This is the face to which a demolition robot's breaker bolts. One per machine makes 250 a year.

Use the centre of the breaker's flange as datum, x fore and aft, y across. The flange is 240 x 215 mm and 22 mm thick. Its eight M16 x 40 bolts come up from below at x ±50 and ±98, y ±89. Two 16 mm dowels locate it at x ±102, y 0. On the upper side two steel ears, 12 mm thick and 110 mm apart inside, lead to the arm.

The tilt cylinder can pry with 12 kN m about y. Tools weigh up to 200 kg, and the breaker hammers all day.

A 20 mm hose comes down on each side to the breaker's ports. It must be kept from flailing, and its 35 mm coupling has to pass when the hose is changed.

Prying sets the thickness. Over the bolt pattern, 12 kN m puts about 24 kN on each outer bolt. That bolt pulls 22 mm outside the ear's face. If 60 mm of plate width shares the load, 20 mm thickness gives about 130 MPa, which leaves room for hammering. It also gives the M16 bolts 18 mm of thread, so no nuts are needed beside the ears.

I cut the plate by laser from S355, to the flange's outline, and weld the ears to it. The bolt holes are tapped. The dowel holes are reamed after welding, since the heat would shift them.

For the hoses, the plate grows an eye on each side at y ±136. Its 42 mm hole lets the coupling through and begins 7.5 mm outside the flange. A 15 mm rim surrounds it. The corners where the eyes meet the plate are rounded at 15 mm, so that no sharp notch starts a crack. On square edges the shaking hose would chafe through and spray oil under pressure, so both edges of each 42 mm hole are milled round at 5 mm. The rounding stays 2.5 mm clear of the flange and leaves 10 mm of the rim flat.

The part in OpenSCAD (millimetres):

```openscad
// Holder plate.

$fn = 96;

DOWEL_D = 16;
HOLDER_T = 20;
// an eye on each side of the holder leads a hose to the breaker; its coupling passes through
HOSE_GUIDE_Y = 136;
HOSE_GUIDE_D = 42;
HOSE_GUIDE_RIM = 15;
HOSE_GUIDE_EDGE = 5;  // rounds both edges of the eye's hole, which would chafe the hose
FLANGE_X = 240;
FLANGE_Y = 215;
CORNER_R = 15;
BOLT_D = 16;
BREAKER_BOLTS = [for (x = [-98, -50, 50, 98], y = [-89, 89]) [x, y]];
BREAKER_DOWELS = [for (x = [-102, 102]) [x, 0]];
eps = 0.01;

// Round holes through the plate.
module holes(points, diameter) {
    for (p = points)
        translate([p[0], p[1], -eps])
            cylinder(d = diameter, h = HOLDER_T + 2 * eps);
}

module plan() {
    // fillets the inner corners between the flange and the hose guides
    offset(r = -CORNER_R) offset(delta = CORNER_R)
        union() {
            offset(r = CORNER_R)
                square([FLANGE_X - 2 * CORNER_R, FLANGE_Y - 2 * CORNER_R], center = true);
            hull()
                for (y = [-HOSE_GUIDE_Y, HOSE_GUIDE_Y])
                    translate([0, y])
                        circle(d = HOSE_GUIDE_D + 2 * HOSE_GUIDE_RIM);
        }
}

// The eye's hole, flared to round its edges.
module hose_eye() {
    r = HOSE_GUIDE_EDGE;
    mouth = HOSE_GUIDE_D / 2 + r;
    rotate_extrude()
        polygon(concat(
            [[0, -eps], [mouth, -eps]],
            [for (a = [0 : 3.75 : 90]) [mouth - r * sin(a), r - r * cos(a)]],
            [for (a = [0 : 3.75 : 90]) [mouth - r * cos(a), HOLDER_T - r + r * sin(a)]],
            [[mouth, HOLDER_T + eps], [0, HOLDER_T + eps]]
        ));
}

difference() {
    linear_extrude(height = HOLDER_T) plan();
    for (y = [-HOSE_GUIDE_Y, HOSE_GUIDE_Y])
        translate([0, y, 0]) hose_eye();
    holes(BREAKER_BOLTS, BOLT_D);
    holes(BREAKER_DOWELS, DOWEL_D);
}
```
